The dock of a robot vacuum stands against a wall, and this piece is the outer skin of its lower half. Sizes are in mm from the dock's centre and the floor, front at −y. A flat base plate with its top at 4.2 closes it below; a trim band of 228 × 164, corners R62, sits on it at 145. Four screws through the band into columns on the base plate clamp the shell between the two. The robot, 83 high with a rear of radius 163.5, backs in until its axis is 237.7 ahead of the dock's centre. Facing it are a window pane of 121 × 47 × 1.5 centred at height 73, two contact posts of 12 × 21 at x ±47.5, height 74, and a 42 × 22 suction pipe at height 25. Warm air leaves at the rear round x 12, height 69, from a 76 × 56 duct. A mains cord's bushing needs a 10 × 9 hole in the rear, at x −30, height 20. There is 230 V inside. 200,000 a year.

With mains parts behind it, the skin is flame-retardant ABS, injection moulded. It continues the trim band's outline straight down, without draft, so four slides form the outside. The core draws out through the open top; for that the wall grows from 1.9 mm at the top to about 3.2 at the foot.

The robot's rear reaches 7.8 mm past the dock's front. A recess with a flat at y −67 leaves it 7.2 mm of air. The flat is 140 wide and 104 high, above the robot's 83, and flares outward with 6 mm blends at its edges.

The pane lies flush in a 1.5 mm pocket. Posts and pipe pass through openings with 0.3 mm of play on each side.

At the rear, twelve upright slots, 3 mm wide, let the air out and keep fingers away. At the foot, an inward ledge rests on the base plate.

The part in build123d (millimetres):

```python
"""Lower shell."""

from build123d import *

WALL = 2
DRAFT = 0.55
SIDES = (1, -1)  # left, right
CONTACT_X = 47.5
SPOUT_Z = 25
DOCK_W = 228
DOCK_D = 164
DOCK_R = 62
TRIM_Z = 145
RECESS_W, RECESS_H, RECESS_Y, RECESS_BLEND = 140, 104, -67, 6
PANE, PANE_Z = (121, 47), 73
POST = (12, 21)
POST_Z = 74
BASE_Z = 2.2
BASE_TOP = BASE_Z + WALL
PIPE = (42, 22)
FAN = (12, 10)
EXHAUST = (76, 56)
EXHAUST_Z = 69
CORD = (-30, 20)
ALONG_Y = Plane((0, 0, 0), (-1, 0, 0), (0, 1, 0))


def rect(x0, x1, y0, y1, r=0):
    with BuildSketch() as s:
        with Locations(((x0 + x1) / 2, (y0 + y1) / 2)):
            RectangleRounded(abs(x1 - x0), abs(y1 - y0), r) if r else Rectangle(abs(x1 - x0), abs(y1 - y0))
    return s.sketch


def oblong(w, h, r=0, at=(0, 0)):
    return rect(at[0] - w / 2, at[0] + w / 2, at[1] - h / 2, at[1] + h / 2, r)


def disc(d, at=(0, 0)):
    with BuildSketch() as s:
        with Locations(at):
            Circle(d / 2)
    return s.sketch


def slot(w, h, at=(0, 0)):
    with BuildSketch() as s:
        with Locations(at):
            SlotOverall(max(w, h), min(w, h), rotation=0 if w > h else 90)
    return s.sketch


def pad(sketch, a, b, draft=DRAFT, on=Plane.XY):
    """The sketch at level a, carried to level b and narrowing by the draft."""
    base, solids = on.offset(a), []
    for face in sketch.faces():
        solid = Solid.extrude(base * face, on.z_dir * (b - a))
        if draft:
            walls = [f for f in solid.faces() if abs(f.normal_at().dot(on.z_dir)) < 0.5]
            solid = solid.draft(walls, Plane(base.origin, z_dir=on.z_dir * (b - a)), draft)
        solids.append(solid)
    return solids[0] if len(solids) == 1 else Compound(solids)


def join(*solids):
    add(list(solids))


def cut(*solids):
    add(list(solids), mode=Mode.SUBTRACT)


def flats(d, across):
    return disc(d) & oblong(d + 1, across)


def dock_plan(inset=0):
    return oblong(DOCK_W - 2 * inset, DOCK_D - 2 * inset, DOCK_R - inset)


def recess(back=0):
    """The scoop in the dock's front: a flat that flares out through the wall."""
    flat = ALONG_Y.offset(RECESS_Y + back) * rect(-RECESS_W / 2, RECESS_W / 2, -90, RECESS_H, 15)
    mouth = ALONG_Y.offset(RECESS_Y + back - 20) * rect(-RECESS_W / 2 - 72, RECESS_W / 2 + 72, -130, RECESS_H + 40, 62)
    return Solid.make_loft([flat.wire(), mouth.wire()], ruled=True)


def rear_holes():
    """Exhaust slots, and the hole for the cord's bushing, 10 x 9"""
    holes = [slot(3, EXHAUST[1] - 14, (5.4 * (i - 5.5) - FAN[0], EXHAUST_Z)) for i in range(12)] + [flats(10, 9).moved(Pos(-CORD[0], CORD[1]))]
    return [pad(hole, 76, 84, 0, ALONG_Y) for hole in holes]


def front_holes():
    """Behind the pane, and for the suction pipe and the posts."""
    front = [oblong(64, 30, 4, (0, PANE_Z)), oblong(PIPE[0] + 0.6, PIPE[1] + 0.6, 2.6, (0, SPOUT_Z)), *(slot(POST[0] + 0.6, POST[1] + 0.6, (s * CONTACT_X, POST_Z)) for s in SIDES)]
    return [pad(s, -70, -62, 0, ALONG_Y) for s in front]


bulge = recess(2.6).rotate(Axis((0, RECESS_Y, RECESS_H), (1, 0, 0)), 0.55)
with BuildPart() as p:
    join(pad(dock_plan(), 1.2, TRIM_Z, 0))
    cut(recess())
    flare = [edge for face in p.faces().filter_by(GeomType.BSPLINE) for edge in face.edges()]
    fillet([edge for edge in flare if flare.count(edge) == 1 and edge.center().Z > 2], RECESS_BLEND)
    cut(pad(dock_plan(1.9), TRIM_Z, BASE_TOP + WALL) - bulge)
    cut(pad(dock_plan(7) & rect(-120, 120, RECESS_Y + 7, 90), 0, 10, 0), pad(dock_plan(2.4) & rect(-120, 120, RECESS_Y + 2.4, 90), 0, BASE_TOP, 0))
    cut(pad(oblong(PANE[0] + 0.3, PANE[1] + 0.3, 8.1, (0, PANE_Z)), -70, RECESS_Y + 1.5, 0, ALONG_Y))
    cut(*front_holes(), *rear_holes())

result = p.part
```
